- Holds a plug-on wing to a drone's body; the wing's own spars align it.
- Datum: the seam between wing and body.
- Wing side: a 3 mm plastic plate with a 4.2 mm hole, to which the pin stays fixed. Behind it there is room for a nut and 15 mm of length.
- Body side: a 3 mm plastic plate with a 6.8 mm hole. Against its inner face, in a slot 3.6 mm deep, slides a sprung steel plate, 3 mm thick, with a 7.2 mm hole.
- At rest, the lower edge of that hole stands 1.8 mm below the pin's axis. A button, or the pin itself, can push the plate 1.9 mm further down.
- 20 mm is free beyond the body's plate.
- Pull: 80 N, when someone lifts the aircraft by a wing.
- Must snap in unaided, several times a day, outdoors.
- 600 a year.

The pin is round throughout, so I turn it from bar. Stainless 303 cuts freely and does not rust outdoors.

A 6 mm body passes the 6.8 mm hole with 0.4 mm to spare all round. Just past the body's plate a groove, 3.4 mm in diameter and 3.9 mm long, takes the 3 mm slider. Its length follows from the slot, not from the slider: the entering cone pushes the slider to the back of its 3.6 mm slot. A 3.3 mm groove, with 0.3 mm of play on the slider alone, ends 0.3 mm short of that, so the slider still rests on the pin's 6 mm land when the seam is closed, and the wing may not be held. At 3.9 mm the groove clears the slider by 0.3 mm and lets the wing draw up to 0.9 mm off the seam. The slider's edge rests 1.8 mm from the axis, just off the groove's 1.7 mm radius, and so catches 1.2 mm of the shoulder. The slider pulls on one side only, so the neck bends as well: 80 / 9.1 + 80 x 2.4 / 3.9 = 58 MPa, which is little for this steel.

The nose is a cone that starts at 2 mm diameter. Its 1 mm radius enters inside the slider's edge and wedges it down by 1.2 mm, within the 1.9 mm available. On the wing side an M4 stud, 9.5 mm long, passes the plate and takes a lock nut, with the 6 mm shoulder bearing on the seam face.

The part in build123d (millimetres):

```python
"""Latch pin. z = 0 is the inner face of the body's plate, 3 mm from the seam (z = -3); z points into the body."""

from build123d import *

RIB = 3
LATCH_PIN = 6
LATCH_GROOVE = 3.4
LATCH_THREAD = 4
LATCH_PLAY = 0.3
SLIDER_SLOT = 3.6  # the entering cone pushes the slider to the back of this slot


def outline(points, radius=0):
    """A flat face on XY through the points, with round corners."""
    turn = sum(a[0] * b[1] - a[1] * b[0] for a, b in zip(points, [*points[1:], points[0]]))
    face = Face(Wire.make_polygon([Vector(*p) for p in (points if turn > 0 else points[::-1])]))
    return face.fillet_2d(radius, face.vertices()) if radius else face


PIN_NECK = SLIDER_SLOT + LATCH_PLAY
PIN_LAND = 1
PIN_CONE = 3.5
PIN_TIP = 2
PIN_STUD = RIB + 6.5

r, neck = LATCH_PIN / 2, LATCH_GROOVE / 2
with BuildPart() as pin:
    with BuildSketch(Plane.XZ):
        add(outline([(0, -RIB - PIN_STUD), (LATCH_THREAD / 2 - 0.5, -RIB - PIN_STUD), (LATCH_THREAD / 2, -RIB - PIN_STUD + 0.5),
                     (LATCH_THREAD / 2, -RIB), (r, -RIB), (r, 0), (neck, 0), (neck, PIN_NECK), (r, PIN_NECK), (r, PIN_NECK + PIN_LAND),
                     (PIN_TIP / 2, PIN_NECK + PIN_LAND + PIN_CONE), (0, PIN_NECK + PIN_LAND + PIN_CONE)]))
    revolve(axis=Axis.Z)

result = pin.part
```
